- This is the front of a walking toy figure: trunk, head and face in one view. It also holds the two side plates in line. 2,000 a year.
- Datum: middle of the lower front edge.
- Side plates: each 3.8 to 4.2 mm thick, nominally 15 to 19 mm from the middle. Each ends in a notched tab 12 mm high, centred 51.5 mm up. Sheet scatter moves them sideways.
- Hands: 4 mm thick, 11 to 15 mm from the middle and 28 to 39 mm up. They pass through from behind.
- Hat: a 4 mm disc with an opening of 16.8 × 4.3 mm, underside 104 mm up, put on and taken off by hand.
- Rubber rings: 2.5 mm thick, 2.4 mm once stretched. One sits in the notches of each side plate's tab, before the front face, and one above the hat.
- Cranks pass 5 mm behind the front face, from 25 mm outward. Legs swing from 32 mm outward.
- A child may push the hat with 10 N.

A face, a trunk and openings for four plates can all be cut from one flat panel, so this is laser-cut 4 mm plywood. That thickness leaves 1 mm to the passing cranks, and the 52 mm width keeps the trunk clear of the legs.

The slots for the side plates are 12.3 mm high but 5.2 mm wide. The extra width takes up the scatter of the stacked sheets, while the height still locates. The hand windows are 7.4 × 14 mm, so the chest slips on over the fists.

The top of the head is cut straight at 104 mm as a seat for the hat. Above it a notched crown, 16.5 mm wide, passes through the hat and holds a rubber ring.

The neck is the weakest section, 12.5 mm wide. A 10 N push at the hat, 27 mm higher, gives 270/33 = 8 MPa; whether the rings keep the chest seated under it is to be tested. Large fillets lead into the shoulders. Eyes, nose and mouth are cut through in the same pass.

The model, in build123d:

```python
"""Chest, drawn flat: x to the figure's left, y up, z forward from the back face, so the brief's datum lies at z = 4.

The flanks are the side plates; the drawbars are the plates that end in the hands.
"""

import math
from build123d import *

SIDES = (1, -1)  # left, right
T, SCATTER = 4, 0.2  # plywood, and how much thicker or thinner a sheet may be
PLAY = 0.3  # a slot over its tab, in length and in width
NOTCH = 1.5  # depth of the ring's notches
GROOVE = 1.9  # from the panel to the tab's head: it squeezes the ring by 12 to 29% on plywood of 3.8 to 4.2
UNDERCUT = 0.3  # the notches start inside the panel, so that the ring bears on the panel
BODY_TAB = 12
CROWN_TAB = 16.5
WASHER_T = 0.8
GEARBOX_T = 18.8
PACKING = 2  # washers between gearbox and drawbar: they leave a spanner room behind the flank
DRAWBAR_X = GEARBOX_T / 2 + PACKING * WASHER_T
FLANK_X = DRAWBAR_X + T
CHEST_W, SHOULDER_Z, NECK_W = 52, 68.5, 12.5
HEAD_W, HEAD_H, HEAD_Z = 33.6, 30.6, 96.8
CROTCH_W, CROTCH_H = 20, 10.7
WINDOW_W, WINDOW_H, WINDOW_X, WINDOW_Z = 7.4, 14, 12.6, 33
CHEST_TAB_Z = 51.5
FLANK_SLOT_X, FLANK_SLOT_W = FLANK_X + (T + SCATTER) / 2, T + 3 * SCATTER + 2 * PLAY  # under the rings
HAT_Z = 104
CROWN_H = 6.3
EYE = ((6.3, 95.4), 2, (10.7, 96.1), 1.1)  # two centres and their radii
NOSE = ((0, 92), 1.7, (0, 93.4), 1.3)
MOUTH_W, MOUTH_Z, LIP_SAG = 14.5, 89.4, 0.8
MOUTH_SAG = LIP_SAG + 2.9


def rounded(corners):
    """A polygon whose corners (x, y, radius) are rounded."""
    with BuildSketch() as outline:
        Polygon(*[c[:2] for c in corners], align=None)
        for x, y, r in corners:
            if r:
                fillet(outline.vertices().sort_by_distance((x, y, 0))[0], r)
    face = outline.sketch.face()
    return face if face.normal_at().Z > 0 else -face


def drop(a, ra, b, rb):
    """Two circles and the tangents that join them."""
    a, b = Vector(a), Vector(b)
    along = (b - a).normalized()
    up, down = (along.rotate(Axis.Z, s * math.degrees(math.acos((ra - rb) / (b - a).length))) for s in SIDES)
    with BuildSketch() as outline:
        with BuildLine():
            Line(a + down * ra, b + down * rb)
            ThreePointArc(b + down * rb, b + along * rb, b + up * rb)
            Line(b + up * rb, a + up * ra)
            ThreePointArc(a + up * ra, a - along * ra, a + down * ra)
        make_face()
    return outline.sketch


half, neck, crown = CHEST_W / 2, NECK_W / 2, CROWN_TAB / 2
barb = HAT_Z + T + GROOVE
with BuildPart() as chest:
    with BuildSketch() as outline:
        trunk = [(CROTCH_W / 2 - 2, CROTCH_H, 7.5), (CROTCH_W / 2, 0, 1.5), (half, 0, 4.5), (half, SHOULDER_Z - 0.5, 4), (neck, SHOULDER_Z + 0.5, 10), (neck, HEAD_Z, 0)]
        add(rounded(trunk + [(-x, z, r) for x, z, r in reversed(trunk)]))
        with Locations((0, HEAD_Z)):
            SlotOverall(HEAD_W, HEAD_H)
        fillet([outline.vertices().sort_by_distance((s * neck, HEAD_Z - HEAD_H / 2, 0))[0] for s in SIDES], 3)
        with Locations((0, HAT_Z)):  # shoulders for the hat
            Rectangle(CHEST_W, HEAD_H, align=(Align.CENTER, Align.MIN), mode=Mode.SUBTRACT)
            Rectangle(CROWN_TAB, T - UNDERCUT, align=(Align.CENTER, Align.MIN))
            Rectangle(CROWN_TAB - 2 * NOTCH, T + GROOVE, align=(Align.CENTER, Align.MIN))
        with BuildLine():  # crown of the hat
            Line((-crown, barb), (crown, barb))
            ThreePointArc((crown, barb), (0, barb + CROWN_H), (-crown, barb))
        make_face()
    extrude(amount=T)
    with BuildSketch():  # hand windows, slots for the flanks, eyes and nose
        with Locations((WINDOW_X, WINDOW_Z)):
            Rectangle(WINDOW_W, WINDOW_H)
        with Locations((FLANK_SLOT_X, CHEST_TAB_Z)):
            Rectangle(FLANK_SLOT_W, BODY_TAB + PLAY)
        add(drop(*EYE))
        mirror(about=Plane.YZ)
        add(drop(*NOSE))
    extrude(amount=T, mode=Mode.SUBTRACT)
    with BuildSketch() as mouth:
        with BuildLine():
            for sag in (LIP_SAG, MOUTH_SAG):
                ThreePointArc((-MOUTH_W / 2, MOUTH_Z), (0, MOUTH_Z - sag), (MOUTH_W / 2, MOUTH_Z))
        make_face()
        fillet(mouth.vertices(), 0.4)
    extrude(amount=T, dir=(0, 0, 1), mode=Mode.SUBTRACT)

result = chest.part
```
